This is the base and lowest floor of a children's cupboard; 2,000 a year, for a bedroom. Datum: middle of the cupboard's front edge, on your upper face.

- Two uprights stand on you at x = ±232 to ±250, y = 0 to 310 (back). Each has 8 mm dowels 10 mm proud at y = 37 and 261, and 3.5 mm pilots for 5 mm screws at y = 77 and 221, all at x = ±241.
- A 3 mm back panel, 473 wide, front face at y = 296, dips 5 mm into you.
- The door swings 4 mm above you.
- Four felt pads, 20 mm across, go underneath.

With the door open, the empty cupboard's weight acts at y = 30; keep that 80 mm or more behind the front pads' centres. One front pad may see 650 N when a child hangs on the door. Limits: 600 wide, front no further than y = −165, skirting's face at y = 310.

The pads' position sets the size. At 544 × 400 mm the board runs from y = −90 to 310. Pads centred 12 mm from its edges put the front pair at y = −78, which is 108 mm ahead of the weight.

It is 18 mm MDF, routed from both faces and lacquered. With 650 N on a front pad, the overhang bends over 78 mm. If about 90 mm of width shares it, the stress is 650 × 78 / (90 × 18² / 6) = 10 MPa, about half of what MDF usually bears.

The back's groove is 4 mm wide and 5 deep. Its round ends stop at x = ±239, hidden under the uprights. Dowel holes are 8.3 mm, since lacquer closes them slightly. They are 11 mm deep, because 10 mm would leave the 10 mm dowels no room: about 0.12 mm of lacquer on the bottom, dust, or a dowel set slightly too proud would hold the uprights off the board. Now about 0.9 mm stays free under each dowel, and 7 mm of board remains below the hole. The 5.5 mm screw holes are countersunk from below, so the heads stay off the floor. Long edges are rounded to 2 mm and corners to 5, for bare feet and shins.

The model, in CadQuery:

```python
"""Plinth."""

import cadquery as cq

WIDTH, DEPTH, BOARD = 500, 310, 18
INSIDE = WIDTH - 2 * BOARD
SIDE_X = (WIDTH - BOARD) / 2
PLINTH_W, PLINTH_D, PLINTH_R = 544, 400, 5
ROUND = 2
BORE_PLAY = 0.3  # lets a fitting into a bore that primer and lacquer close by 0.24
BACK_T, BACK_PLAY = 3, 0.5
GROOVE_FRONT, GROOVE_W, GROOVE_DEEP = 296, BACK_T + 2 * BACK_PLAY, 5
GROOVE_Y = GROOVE_FRONT + GROOVE_W / 2
ROWS, CAM_ROWS = (37, 261), (77, 221)  # behind the cupboard's front edge: dowels; screws
DOWEL_D = 8
DOWEL_FACE = 11  # the dowels stand 10 proud; the rest is room for lacquer and dust
DOWEL_BORE = DOWEL_D + BORE_PLAY  # bored before lacquering
PLINTH_SCREW = 5
PLINTH_CLEAR = 5.5
ENDS = (-1, 1)
JOINT_DOWELS = [(s * SIDE_X, y) for s in ENDS for y in ROWS]
JOINT_SCREWS = [(s * SIDE_X, y) for s in ENDS for y in CAM_ROWS]

plinth = (
    cq.Workplane("XY")
    .center(0, DEPTH - PLINTH_D / 2)
    .rect(PLINTH_W, PLINTH_D)
    .extrude(-BOARD)
    .edges("|Z")
    .fillet(PLINTH_R)
    .faces("|Z")
    .edges()
    .fillet(ROUND)
)

plinth = (
    plinth.faces(">Z")
    .workplane(origin=(0, 0, 0))
    .pushPoints([(0, GROOVE_Y)])
    .slot2D(INSIDE + 2 * GROOVE_DEEP + GROOVE_W, GROOVE_W)
    .cutBlind(-GROOVE_DEEP)
)

plinth = (
    plinth.faces(">Z")
    .workplane(origin=(0, 0, 0))
    .pushPoints(JOINT_DOWELS)
    .hole(DOWEL_BORE, DOWEL_FACE)
)

# the underside's y axis points to the front
plinth = (
    plinth.faces("<Z")
    .workplane(origin=(0, 0, -BOARD))
    .pushPoints([(x, -y) for x, y in JOINT_SCREWS])
    .cskHole(PLINTH_CLEAR, 2 * PLINTH_SCREW, 90)
)

result = plinth
```
